An armrest swings sideways about the straight end of a hand grip, a 30 mm steel tube, and this part is its bearing. On the tube it has 106.2 mm of room between a fixed collar and an end cap. Counted from the collar's face, a 4 mm pin stands out of the tube at 3 mm and must end the swing after 80°. At 25 mm a spring plunger with an M10 body and a 5 mm pin drops into holes in the tube, one in line with the stop pin and the others 40° and 80° to either side of it. The armrest's 12 mm stem joins at 62 mm. A forearm load of 100 N, up to 271 mm from the tube's axis, gives 27 N m. The swing is by hand, a few times a day. 120 a year for the right arm.

A plain steel sleeve turns well enough on the grip for a few slow moves a day. I saw it from 36 × 3 mm tube in S355, 106 mm long, which leaves 0.2 mm of the room free.

The tube's own 30 mm bore would bind on a 30 mm grip, and welding on the stem and the plunger's boss pulls it out of round. So it is drilled to 30.25 mm after welding.

A 10.5 mm hole lets the plunger through, 25 mm from the collar end. It is turned 40° from the notch's middle.

The notch is a flat cut, 6 mm long, across the top of the collar end. Its floor lies 10.2 mm above the axis, so the remaining edges meet the 4 mm pin 80° apart. One saw or mill cut makes both end stops.

The pin reaches 3 + 2 = 5 mm from the collar's face. With a notch of only 5 mm, a sleeve that lies against the collar has no clearance to the pin, and one against the end cap has only 0.2 mm. A pin or notch that is out by more than that jams the sleeve between pin and cap. At 6 mm the clearance is 1 mm against the collar and 1.2 mm against the cap.

CAD program (FreeCAD, mm):

```python
"""Right sleeve. The notch on top ends the swivel against a pin in the grip.

x runs along the grip's axis from the collar toward the end cap; the sleeve's collar end lies at x = -378.
"""

import math
import FreeCAD as App
import Part
from FreeCAD import Vector

X = Vector(1, 0, 0)


def sin(a): return math.sin(math.radians(a))


def cos(a): return math.cos(math.radians(a))


def asin(v): return math.degrees(math.asin(v))


SWIVEL = 80
SLEEVE_TUBE = dict(type="tube", d=36, wall=3)
SLEEVE_X = (-378, -272)
SLEEVE_BORE = 30.25
SLEEVE_NOTCH = 6  # the pin reaches 5 from the collar's face
SLEEVE_PIN_D = 4
PLUNGER_X = -353
ARM_PLUNGER = (10, 5, 5, 17, 0, 13, 6)


def rod(start, along, d, length):
    return Part.makeCylinder(d / 2, length, start, along)


def drill(at, along, d, depth):
    return rod(at - along * 0.01, along, d, depth + 0.01 + 1)


SLEEVE_R = SLEEVE_TUBE["d"] / 2
SLEEVE_BORE_R = SLEEVE_BORE / 2
SLEEVE_LENGTH = SLEEVE_X[1] - SLEEVE_X[0]
NOTCH_FLOOR = SLEEVE_BORE_R * cos(SWIVEL / 2 + asin(SLEEVE_PIN_D / 2 / SLEEVE_BORE_R))


def sleeve_hole(s):
    out = Vector(0, -s * sin(SWIVEL / 2), cos(SWIVEL / 2))
    return drill(X * PLUNGER_X + out * SLEEVE_R, out * -1, ARM_PLUNGER[0] + 0.5, SLEEVE_TUBE["wall"])


sleeve = rod(X * SLEEVE_X[0], X, SLEEVE_TUBE["d"], SLEEVE_LENGTH)
sleeve = sleeve.cut(drill(X * SLEEVE_X[1], X * -1, SLEEVE_BORE, SLEEVE_LENGTH))  # sized once boss and stem are welded on
notch = Part.makeBox(2 * SLEEVE_NOTCH, 2 * SLEEVE_R, SLEEVE_R,
                     Vector(SLEEVE_X[0] - SLEEVE_NOTCH, -SLEEVE_R, NOTCH_FLOOR))
sleeve = sleeve.cut(notch)
sleeve = sleeve.cut(sleeve_hole(1))

result = sleeve
Part.show(result)
```
